When a toy robot's arms rise, this part pushes its hinged head open. It joins a 7 mm peg on the arm to a 7 mm bush on the head, 35.5 mm apart when both are at rest, in a gap 3 mm wide between the bush's flange and a spacer; arms and head each have their own rest stop and must both settle on it although the parts vary by up to half a millimetre. Forcing the open head with 10 N pulls the two pins apart with 47 N, and 20,000 are needed a year for use in dry rooms.

Two stops and one rigid link would fight each other: either the head or the arms would hang short of their rest. So the head's eye is a short slot with 1 mm of slack, half of it each way from the nominal 35.5 mm. The arm's eye is a plain 7.3 hole, 0.3 over the peg. The price is that the head starts a little after the arms.

The piece is flat and lightly loaded, so plywood cut by laser will do, at 2.5 mm thick, which leaves 0.25 of play on each face in the 3 mm gap. The outline is a round-ended bar 12.5 wide and 48.5 long. That leaves 2.6 mm of wood on each side of both eyes. With 47 N the stress there is 47 / (2 × 2.6 × 2.5) = 3.6 MPa. The wood itself is the bearing, since the pins turn slowly and only part of a turn.

CAD program (CadQuery, mm):

```python
"""Link."""

from math import cos, radians, sin
import cadquery as cq

T = 2.5
SEAM = 86.5
PIVOT_Y, PIVOT_Z, DROOP = 15.5, 65, 22
LEVER_HOLES = (-13.5, -19.5)
RUN_PLAY = 0.3
HEAD_PIN_Y = 11
HEAD_PIN_Z = 8
LINK_W = 12.5
LINK_SLACK = 1
PEG_D = 7
ARM_PIN = cq.Vector(0, PIVOT_Y + LEVER_HOLES[0] * cos(radians(DROOP)), PIVOT_Z + LEVER_HOLES[0] * sin(radians(DROOP)))
HEAD_PIN = cq.Vector(0, HEAD_PIN_Y, SEAM + HEAD_PIN_Z)
LINK_L = (HEAD_PIN - ARM_PIN).Length

link = (
    cq.Workplane("XY")
    .moveTo((LINK_L + LINK_SLACK / 2) / 2, 0)
    .slot2D(LINK_L + LINK_SLACK / 2 + LINK_W, LINK_W)
    .moveTo(0, 0)
    .circle((PEG_D + RUN_PLAY) / 2)
    .moveTo(LINK_L, 0)  # lets the head shut on the rim while the arms lie on their stop
    .slot2D(LINK_SLACK + PEG_D + RUN_PLAY, PEG_D + RUN_PLAY)
    .extrude(T)
)

result = link
```
